A tube full of cables hangs inside a robot's turret and must turn with it. Design what carries it. Datum: the tube's axis, and z = 0 at the two shoulders by which it can hang.

- Tube: 37.4 mm across. Below the shoulders it has two flats, 32.5 mm apart and 2.5 mm high, that face ±X. Its top is at z = 3.
- Turret: a cable clip under an M5 screw, whose axis is at X 21, z 11 and runs along Y. The clip's free face is at Y 13.2 and the screw's head comes from −Y.
- A fixed plastic rim, 49 mm across, ends at z = −4; the part turns above it.
- It must go in from the side with the tube already in place.
- It carries 8 N and turns the tube with up to 0.6 N m, either way.
- 300 a year.

Since the tube is already standing there, the part has to be open on one side: a fork that slides onto the flats. The turret's clip screw can hold it too, so it needs no fastener of its own.

It is laser-cut from 2 mm mild steel with one tab bent up, then tumbled and zinc plated. Two millimetres fit the 2.5 mm flats and stay 2 mm above the fixed rim. The prongs stand 33 mm apart, which leaves 0.5 mm of play on the flats.

The narrow prong is 4 mm wide. At 0.6 N m the flats' corners, 18.5 mm apart, press with 32 N. In the worse direction this acts 23 mm from the prong's root: 32 × 23 / 5.3 mm³ = about 140 MPa, below the yield of 235.

The tab rises past the tube through a 10 mm neck and widens round a 5.5 mm hole for the screw.

The model, in CadQuery:

```python
"""Spool fork. Lies under the screw of the turret's P-clip; it carries the spool and turns it by two flats.

X and Y are measured from the tube's axis, as in the brief; Z counts from the robot's floor, so the brief's z = 0 lies at Z = 249.
"""

import cadquery as cq

CLEAR = {2.5: 2.9, 3: 3.4, 4: 4.5, 5: 5.5, 6: 6.6, 8: 9, 10: 11, 14: 15.5, 16: 18}


def plate(workplane, points, thickness):
    """A plate with a polygon's outline; a corner given as (x, y, radius) is rounded."""
    body = workplane.polyline([p[:2] for p in points]).close().extrude(thickness)
    for p in points:
        if len(p) == 3:
            middle = workplane.plane.toWorldCoords((p[0], p[1], thickness / 2))
            body = body.edges(cq.selectors.NearestToPointSelector(middle.toTuple())).fillet(p[2])
    return body


CLIP_LEGS = 1.8
CLIP_LEG = 8  # from a clip's bore to its screw, whose head must pass the loop
HARNESS_CLIP = 26


def clip_reach(bore):
    """From the middle of a P-clip's bore to its screw."""
    return bore / 2 + CLIP_LEG


FORK_Z = 247
FORK_T = 2
FORK_BEND = 2
FORK_GAP = 33
FORK_X, FORK_Y, FORK_THROAT, FORK_NECK, FORK_EAR = (-20.5, 29), (-29, 11), 20, 10, 5.5  # the last: from its screw to the tab's edges
CHAMBER_Y = (-135, 50)
POST_L = 35
POST_Z = 260
FORK_TAB_Y, FORK_ROOT = CHAMBER_Y[1] - POST_L - CLIP_LEGS - FORK_T, FORK_Z + FORK_T + FORK_BEND  # the tab's face under the clip's screw; where its bend ends
FORK_KNEE, FORK_NECK_X = FORK_TAB_Y - FORK_BEND, (FORK_X[1] - FORK_NECK, FORK_X[1])
FORK_HOLE = (clip_reach(HARNESS_CLIP), FORK_TAB_Y, POST_Z)


def fork_prongs():
    """X, Y of the fork's corners, from one end of its bend round to the other."""
    (back, front), (heel, tip), gap, neck, step = FORK_X, FORK_Y, FORK_GAP / 2, FORK_NECK_X[0], FORK_KNEE - 1.2
    throat = [(-gap, -FORK_THROAT, 6), (gap, -FORK_THROAT, 6)]
    return [(front, FORK_KNEE), (front, heel, 3), (back, heel, 3), (back, tip, 1.5), (-gap, tip, 1.5), *throat, (gap, step, 1), (neck, step, 1), (neck, FORK_KNEE)]


def fork_tab():
    """X, Z of the tab's corners; its neck passes the top of the spool's tube."""
    (neck, front), side, top, chin = FORK_NECK_X, FORK_HOLE[0] - FORK_EAR, POST_Z + FORK_EAR, POST_Z - FORK_EAR
    return [(neck, FORK_ROOT), (neck, chin, 1), (side, chin, 2), (side, top, 5), (front, top, 8), (front, FORK_ROOT)]


prongs = plate(cq.Workplane("XY", origin=(0, 0, FORK_Z)), fork_prongs(), FORK_T)
bend = (
    cq.Workplane("XZ", origin=(0, FORK_KNEE, 0))
    .moveTo(FORK_NECK_X[0], FORK_Z)
    .rect(FORK_NECK, FORK_T, centered=False)
    .revolve(90, (0, FORK_ROOT), (1, FORK_ROOT))
)
tab = plate(cq.Workplane("XZ", origin=(0, FORK_TAB_Y + FORK_T, 0)), fork_tab(), FORK_T)
hole = cq.Workplane("XZ", origin=FORK_HOLE).circle(CLEAR[5] / 2).extrude(-FORK_T)

result = prongs.union(bend).union(tab).cut(hole)
```
